A microphone stalk stands on the left tower of a patrol robot, and this cowl holds it and caps the tower. The datum is the front fixing hole, on the tower's flat crown.

1. Two 3.4 mm holes in the 3 mm crown, the second 34 mm behind. Screws come from inside the tower.
2. The crown slopes away steeply from 22 mm ahead. The tower's flank lies 35 mm outboard, below a bevel of 14 × 16 mm.
3. The stalk leans 42° forward. Its shoulder is centred 70 mm ahead and 10 mm up. Below it is a 16 mm spigot, 20 mm long, with an M4 cross thread 8 mm down on the side toward the arm.
4. The microphone's lead runs from the spigot into the tower, through a 10 mm hole in the slope on the stalk's axis.
5. A stop button on the slope, 30 mm inboard and 84 mm below, stays free for a hand.
6. People may knock the stalk. Gloss black. Twenty a year.

The stalk's foot hangs in the air ahead of the crown, above the slope, so the cowl has to bridge forward to it. I build a solid block, 30 mm square, along the stalk's axis and let it run back into the cowl. If it ended 44 mm below the shoulder, it would stay up to 8.5 mm off the slope and only the cowl's 2.5 mm front wall would hold it, so a knock could crack that wall. The lead's way would also break out through the wall under the block. So the block runs right down to the slope, cut 0.5 mm clear of it, and the hollow behind it is filled, 28 mm wide, up to the roof and back to the front pillar. A knock then goes into roof and pillar and not into a thin wall.

The block has a 16.3 mm socket, 21 mm deep, an 8 mm way for the lead, and a cross hole for the M4 screw that keeps the stalk from turning or pulling out.

The rest is a hollow shell with 2.5 mm walls, 1.8 mm where a shallow field is sunk into the outer side. Its underside is cut to the tower's own form, so it sits on crown, bevel and slope at once, and a lip overlaps the flank. Two 9 mm pillars inside take tapping screws from below, so no screw shows on top.

With one piece per robot and a leaning socket, I sinter it in PA12, then fill and paint it.

The model, in CadQuery:

```python
"""Left cowl, in the torso's axes: x runs to the rear, y to the robot's right, z up from the floor.

The brief's datum, the front fixing hole, is at (8, -170, 792).
"""

import cadquery as cq

FAR = 1000
TORSO_Z = 792
CHEST_X = -97
BACK_X = 116
TOWER_Y = 205
TORSO_EDGE = 7
TORSO_SIDE = [(CHEST_X, 380), (CHEST_X, 655), (-14, TORSO_Z), (98, TORSO_Z), (BACK_X, 772), (BACK_X, 380)]
TORSO_PLAN = [(CHEST_X, 197), (-90, TOWER_Y), (101, TOWER_Y), (BACK_X, 191)]
TORSO_FRONT = [(TOWER_Y, 380), (TOWER_Y, 776), (191, TORSO_Z)]
COWL_SIDE = [(-32, 760), (-52, 826), (-33, 841), (80, 796), (72, 760)]
COWL_FRONT = [(132, 740), (209, 740), (209, 832), (200, 845), (141, 845), (132, 832)]
STALK_AT = (-62, -170, 802)
STALK_LEAN = 42
COWL_DOMES = ([(-36, 823), (64, 790), (64, 770)], 6)
COWL_FIELD, FIELD_DEPTH = [(-29, 829), (54, 797), (54, 770), (-22, 770), (-32, 806)], 0.7
CLEAR = {3: 3.4, 4: 4.5, 5: 5.5, 6: 6.6, 8: 9}
TAPPING_PILOT = 2.3
COWL_SCREWS = [(8, 170), (42, 170)]
STALK_SPIGOT = (16, 20)
STALK_SEAT = 30


def across(half):
    """A plan outline from its half on the +y side."""
    return [*half, *((x, -y) for x, y in reversed(half))]


def upright(half):
    """A front outline from its half on the +y side."""
    return [*half, *((-y, z) for y, z in reversed(half))]


def faceted(edge, inset, side, front, plan=None):
    """The solid that its outlines bound, with edges of that radius; inset gives the room inside a wall."""
    form = None
    for plane, points in (("XZ", side), ("XY", plan), ("YZ", front)):
        if points:
            prism = (
                cq.Workplane(plane)
                .workplane(offset=-FAR)
                .polyline(points)
                .close()
                .offset2D(-edge, "intersection")
                .extrude(2 * FAR)
            )
            form = form.intersect(prism) if form else prism
    shells = form.solids().shell(edge - inset).val().Shells()
    outer = max(shells, key=lambda s: s.Area())
    return cq.Workplane(obj=cq.Solid.makeSolid(outer))


def torso_form(inset=0):
    return faceted(TORSO_EDGE, inset, TORSO_SIDE, upright(TORSO_FRONT), across(TORSO_PLAN))


def cowl_form(inset=0):
    return faceted(4, inset, COWL_SIDE, COWL_FRONT)


def domes(y, spots, d):
    """Round heads on a face of the +y side, sintered with their cover."""
    return (
        cq.Workplane("XZ", origin=(0, y - d / 4, 0))
        .pushPoints(spots)
        .circle(d / 2)
        .extrude(-d / 2)
        .faces(">Y")
        .edges()
        .fillet(d / 5)
    )


def make_right_cowl():
    pillars = cq.Workplane("XY").pushPoints(COWL_SCREWS).circle(4.5).extrude(FAR)
    gap = (
        cq.Workplane("XY")
        .box(2 * FAR, 5.4, TORSO_FRONT[1][1], centered=(True, False, False))
        .translate((0, TOWER_Y - 5, 0))
    )
    pilots = (
        cq.Workplane("XY", origin=(0, 0, TORSO_Z))
        .pushPoints(COWL_SCREWS)
        .circle(TAPPING_PILOT / 2)
        .extrude(9)
    )
    flank_y = COWL_FRONT[1][0]
    field = (
        cq.Workplane("XZ", origin=(0, flank_y - FIELD_DEPTH, 0))
        .polyline(COWL_FIELD)
        .close()
        .extrude(-50)
        .edges("|Y")
        .fillet(4)
    )
    return (
        cowl_form()
        .cut(cowl_form(2.5).cut(pillars))
        .cut(torso_form())
        .cut(gap)
        .cut(pilots)
        .cut(field)
        .union(domes(flank_y, *COWL_DOMES))
    )


STALK = cq.Plane(cq.Location(STALK_AT, (0, -STALK_LEAN, 0)))
spigot, depth = STALK_SPIGOT

# seat of the stalk, tied to the roof and to the front pillar, short of its pilot hole
seat = (
    cq.Workplane("XY")
    .box(FAR + COWL_SCREWS[0][0] - 3, STALK_SEAT - 2, FAR, centered=(False, True, False))
    .translate((-FAR, STALK_AT[1], 0))
    .intersect(cowl_form(1).mirror("XZ"))
    .union(
        cq.Workplane(STALK)
        .placeSketch(cq.Sketch().rect(STALK_SEAT, STALK_SEAT).vertices().fillet(7))
        .extrude(-54)
    )
    .cut(torso_form(-0.5))
)

cross_hole = (
    cq.Workplane("XZ", origin=STALK.toWorldCoords((0, STALK_SEAT / 2, -8)))
    .circle(CLEAR[4] / 2)
    .extrude(STALK_SEAT / 2)
)

result = (
    make_right_cowl()
    .mirror("XZ")
    .union(seat)
    .cut(cq.Workplane(STALK).circle((spigot + 0.3) / 2).extrude(-(depth + 1)))
    .cut(cq.Workplane(STALK).circle(8 / 2).extrude(-60))
    .cut(cross_hole)
)
```
